A ball joint in a food-packing robot needs a cover that keeps grease in and hot-water jets out. Heights are from the ball's centre, along the stud. The socket has a round rim, 39 mm across, from 2.5 to 5 mm. A ring with a 40.5 mm bore will be pushed over whatever sits on that rim. The stud has a round groove, 15 mm across at its floor, at 22 mm, between a lip of 17 mm and a collar of 22 mm. The stud tilts 35° either way in work, 43° at most, and turns about its own axis, about once a second. 3,000 a year.

The swing decides the shape. With the stud upright, rim and groove are 21 mm apart. At 35° the far side opens to about 31 mm, so a plain cone would stretch by half on every stroke. I put a fold in the crown, about 5 mm deep, which brings the length along the wall to roughly 31 mm. The fold unrolls in work, and the rubber has to stretch only near 43°.

Nitrile stands the grease and moulds well with a 1 mm wall, thin enough to fold easily. The mouth is 38.7 mm across, slightly under the rim. The ring leaves 0.75 mm for the 1 mm wall, so it squeezes the rubber by a quarter and seals there. The neck is 14.4 mm. The ball is already in its socket when the boot goes on, so the boot comes from the stud's far end, and its neck is stretched by about half, over the 22 mm collar. Nitrile stands that for a moment. The neck then closes into the 15 mm groove, where its own tension holds it while the stud turns.

CAD program (FreeCAD, mm):

```python
"""Boot."""

import FreeCAD as App
import Part
from FreeCAD import Vector

BOOT_SEAT = (15, 2)
COLLAR_Z = 24
HEAD_FACE = 2.5
RIM_R = 19.5
RIM_TOP = 5


def half_section(profile):
    """The face that is revolved about z."""
    points = [Vector(r, 0, z) for r, z in profile]
    return Part.Face(Part.makePolygon(points + points[:1]))


def turned(profile):
    return half_section(profile).revolve(Vector(0, 0, 0), Vector(0, 0, 1), 360)


BOOT_WALL, BOOT_TOP, BOOT_FOLD = 1, COLLAR_Z - BOOT_SEAT[1] + 0.5, 17
BOOT_MOUTH = RIM_R - 0.15
BOOT_NECK = BOOT_SEAT[0] / 2 - 0.3
BOOT = [(BOOT_MOUTH, HEAD_FACE), (BOOT_MOUTH + BOOT_WALL, HEAD_FACE), (BOOT_MOUTH + BOOT_WALL, RIM_TOP + 1), (14.4, BOOT_TOP), (13.2, BOOT_TOP), (11.8, BOOT_FOLD + BOOT_WALL),
        (11.3, BOOT_FOLD + BOOT_WALL), (10.5, BOOT_TOP), (BOOT_NECK, BOOT_TOP), (BOOT_NECK, BOOT_TOP - BOOT_WALL), (9.7, BOOT_TOP - BOOT_WALL), (10.5, BOOT_FOLD), (12.5, BOOT_FOLD),
        (13.6, BOOT_TOP - 1.5), (13.9, BOOT_TOP - 1.5), (BOOT_MOUTH, RIM_TOP + 0.8)]

result = turned(BOOT)
Part.show(result)
```
